The forefoot spring of a prosthetic foot presses on the shell's sole through this piece, which softens the contact under the ball of the foot.

- Datum: the point 115 mm ahead of the shank's axis, where the push-off load lands.
- The spring's underside there is a smooth curve of 110 mm radius, hollow side up. It is 44 mm wide and has an 8 mm slot along its middle.
- Between the spring and the sock that covers the foot there is about 4.7 mm of height at the datum.
- It carries 1,000 N at each step and 2,240 N once in a proof test.
- It must stay put as the foot rolls forward, in a damp shoe.
- 400 are needed a year.

At 1,000 N a small pad would be crushed, so I spread the load along the curve. The pad runs 38 mm along it, from 20 mm behind the datum to 18 ahead, and is 40 mm wide, 2 mm inside the spring's edge on each side. Less the slot, 1,000 / (38.4 × 32) is 0.8 MPa, and 1.8 MPa at the proof load, which natural rubber takes.

It is 4 mm thick, which nearly fills the room at the ball. The curve is so gentle that flat sheet follows it when glued on, so the pad is cut from sheet and needs no mould.

The part in CadQuery (millimetres):

```python
"""Toe pad. Origin on the shank's axis, x toward the toe, z up the shank; the datum is at x = 115, where the spring's underside is at z = 22."""

import math
import cadquery as cq

BARREL_BACK = -24
COLLAR_Z = 147
COLLAR_H = 37
BLADE_T = 7.5
BLADE_START = (BARREL_BACK - BLADE_T, COLLAR_Z + COLLAR_H, -90)  # the back face, which becomes the underside
BLADE_LEGS = [(68, 0), (72, 72), (20, 0), (18, 0), (16, 0), (11, 0), (110, 34), (22, 0)]
PAD_T, PAD_W = 4, 40


def sin(degrees):
    return math.sin(math.radians(degrees))


def cos(degrees):
    return math.cos(math.radians(degrees))


def poses(start, legs):
    """x, z and heading at each end of the straights and arcs of a strip."""
    out = [start]
    for size, turn in legs:
        x, z, a = out[-1]
        if turn:
            r = math.copysign(size, turn)
            out.append((x + r * (sin(a + turn) - sin(a)), z - r * (cos(a + turn) - cos(a)), a + turn))
        else:
            out.append((x + size * cos(a), z + size * sin(a), a))
    return out


def beside(pose, left=0.0):
    x, z, a = pose
    return (x - left * sin(a), z + left * cos(a))


BLADE = poses(BLADE_START, BLADE_LEGS)
TOE_R = BLADE_LEGS[-2][0]
TOE_PAD = poses(BLADE[-3], [(TOE_R, 8), (TOE_R, 10), (TOE_R, 10)])[1:]  # back end, middle and front end

back, middle, front = TOE_PAD
pad = (
    cq.Workplane("XZ")
    .moveTo(*beside(back, -PAD_T))
    .threePointArc(beside(middle, -PAD_T), beside(front, -PAD_T))
    .lineTo(*beside(front))
    .threePointArc(beside(middle), beside(back))
    .close()
    .extrude(PAD_W / 2, both=True)
)

result = pad
```
